One shaft joins the two cranks of a small walking toy, half a turn apart, and takes the drive from a clutch hub between them. Measured along the shaft from its middle, the cranks' 6.9 mm journals begin at 11 mm and run in the frame from 11.3 to 14 mm on both sides, and their bores end at 15.3 mm, while the hub sits from 0.2 to 7 mm on the left side; all bores will follow this shaft. It carries up to 65 mN m at 117 rpm, a clutch spring that pushes hub and right crank apart with 5.5 N, and a leg's push of 40 N that acts 20.5 mm from the middle; 100,000 a year, greased, indoors.

The leg's push matters more than the torque. It acts about 7.9 mm outside the bearing's middle, so the shaft bends by 316 N mm there. At the roots of its knurls the shaft is 3.4 mm across; with a flat ground 0.5 mm deep into the 3.5 mm blank, that leaves a section modulus of about 3.15 mm³, which gives 100 MPa. Bolt steel takes that easily, and the 6.9 mm journals keep a sound wall round the shaft.

The blank is cut from wire and chamfered in a header. At this volume that is quicker than turning, and it wastes no steel. It is 30.6 mm long.

Two flats, ground on opposite sides, set the cranks half a turn apart without a jig. The left flat runs in to 0.2 mm from the middle. It also keys the hub, and its end stops the hub when it is pressed on. Straight knurls at the three seats, from 0.2 to 7 mm on the left side and from 11 to 15 mm on both, hold hub and cranks on the shaft. Plain 3.5 mm seats would leave only the squeeze of the bores against the spring's steady 5.5 N, and that slackens with time. The knurls are 3.6 mm across at 0.3 mm pitch, so their crests stand 0.05 mm above the blank and bite into the bores. They are rolled in one pass, before the flats are ground, and so stand in line: the hub is pressed over the left crank's seat first, and the grooves cut there fit the teeth of its own. Zinc plating keeps off rust.

The part in CadQuery (millimetres):

```python
"""Crankshaft. Two flats on opposite sides key the crank discs half a turn apart; the left one also keys the clutch hub, and its end stops it. Straight knurls hold all three on against the clutch spring. z runs along the shaft from its middle, toward the left."""

import math

import cadquery as cq

OUTPUT_Y = (2, 5)
SHAFT_D = 3.5
SHAFT_FLAT = 0.5
SHAFT_LENGTH = 30.6
SHAFT_CHAMFER = 0.3
DOG_HEIGHT = 1
SLEEVE_END = OUTPUT_Y[0] - DOG_HEIGHT - 0.8  # the clutch hub stops here, on the end of the shaft's flat
DISC_HUB_Y = 11
CLUTCH_HUB_END = 7
KNURL_D, KNURL_ROOT, KNURL_TEETH = 3.6, 3.4, 38  # 0.3 mm pitch; rolling raises the crests out of the grooves


def corners(x0, x1, z0, z1):
    return [(x0, z0), (x1, z0), (x1, z1), (x0, z1)]


def knurl_point(k):
    r, a = (KNURL_ROOT, KNURL_D)[k % 2] / 2, math.pi * k / KNURL_TEETH
    return r * math.cos(a), r * math.sin(a)


end, flat = SHAFT_LENGTH / 2, SHAFT_D / 2 - SHAFT_FLAT
knurl = [knurl_point(k) for k in range(2 * KNURL_TEETH)]
seats = [(SHAFT_CHAMFER - end, -DISC_HUB_Y), (SLEEVE_END, CLUTCH_HUB_END), (DISC_HUB_Y, end - SHAFT_CHAMFER)]  # right crank, clutch hub, left crank

shaft = (
    cq.Workplane("XY")
    .workplane(offset=-end)
    .circle(SHAFT_D / 2)
    .extrude(SHAFT_LENGTH)
    .edges("%CIRCLE")
    .chamfer(SHAFT_CHAMFER)
)
for z0, z1 in seats:  # a knurled length takes the place of the plain one
    seat = cq.Workplane("XY").workplane(offset=z0)
    shaft = shaft.cut(seat.circle(SHAFT_D).extrude(z1 - z0))
    shaft = shaft.union(seat.polyline(knurl).close().extrude(z1 - z0))

for points in (
    corners(flat, SHAFT_D, SLEEVE_END, end),
    corners(-SHAFT_D, -flat, -end, 0.5 - DISC_HUB_Y),
):
    shaft = shaft.cut(cq.Workplane("XZ").polyline(points).close().extrude(SHAFT_D, both=True))

result = shaft
```
